A sheet-steel cabinet door hangs on two upright 4 mm pins, 560 mm apart. I need the eye that sits on each pin and is welded into the door.

With the pin's axis as datum and the door shut, the door's inner face is 5.8 mm in front, and the inner face of its side flange is 4.8 mm to the right. These two meet in a bend of 1.2 mm inner radius. The cabinet's frame is 10 mm behind the axis, and the door swings 105°. The pin stands up 7 mm from a fixed lug, on which this part rests.

If someone leans on the open door, one eye carries up to 135 N downward and 65 N sideways. It is powder-coated together with the door. 400 a year.

This is a flat piece of 5 mm S235, laser-cut, with the hole drilled. It fills the corner of the door and is welded to both the face and the flange, so neither sheet takes the load alone. A 1.8 mm bevel clears the bend.

The 5 mm thickness leaves 2 mm of pin showing above. The hole is 4.3 mm: the 0.3 mm of play leaves room for the coating and for two eyes that are welded slightly out of line.

Behind the pin the lug ends at 5 mm. Its rear corners turn on a radius of 6.9 mm, well inside the 10 mm to the frame. On the free side it tapers into a tail that reaches 12 mm from the axis along the door's face, for a longer weld.

At the thinnest wall, 2.65 mm beside the hole, 65 N gives only about 2.5 MPa of shear.

CAD program (FreeCAD, mm):

```python
"""Door lug."""

import FreeCAD as App
import Part
from FreeCAD import Vector

SHEET = 1.2
DOOR_W = 367
HINGE_X = 177.5
HINGE_Y = 7
LUG_T = 5
PIN_D = 4
PIN_PLAY = 0.3
DOOR_LUG = (-12, 5)


def make_door_lug():
    side, face, bevel = DOOR_W / 2 - SHEET - HINGE_X, SHEET - HINGE_Y, 1.5 * SHEET
    points = [
        Vector(DOOR_LUG[0], face, 0),
        Vector(side - bevel, face, 0),
        Vector(side, face + bevel, 0),
        Vector(side, DOOR_LUG[1], 0),
        Vector(-side, DOOR_LUG[1], 0),
        Vector(DOOR_LUG[0], face + LUG_T, 0),
    ]
    profile = Part.Face(Part.makePolygon(points + points[:1]))
    lug = profile.extrude(Vector(0, 0, LUG_T))
    pin_hole = Part.makeCylinder((PIN_D + PIN_PLAY) / 2, LUG_T + 2, Vector(0, 0, -1))
    return lug.cut(pin_hole)


result = make_door_lug()
Part.show(result)
```
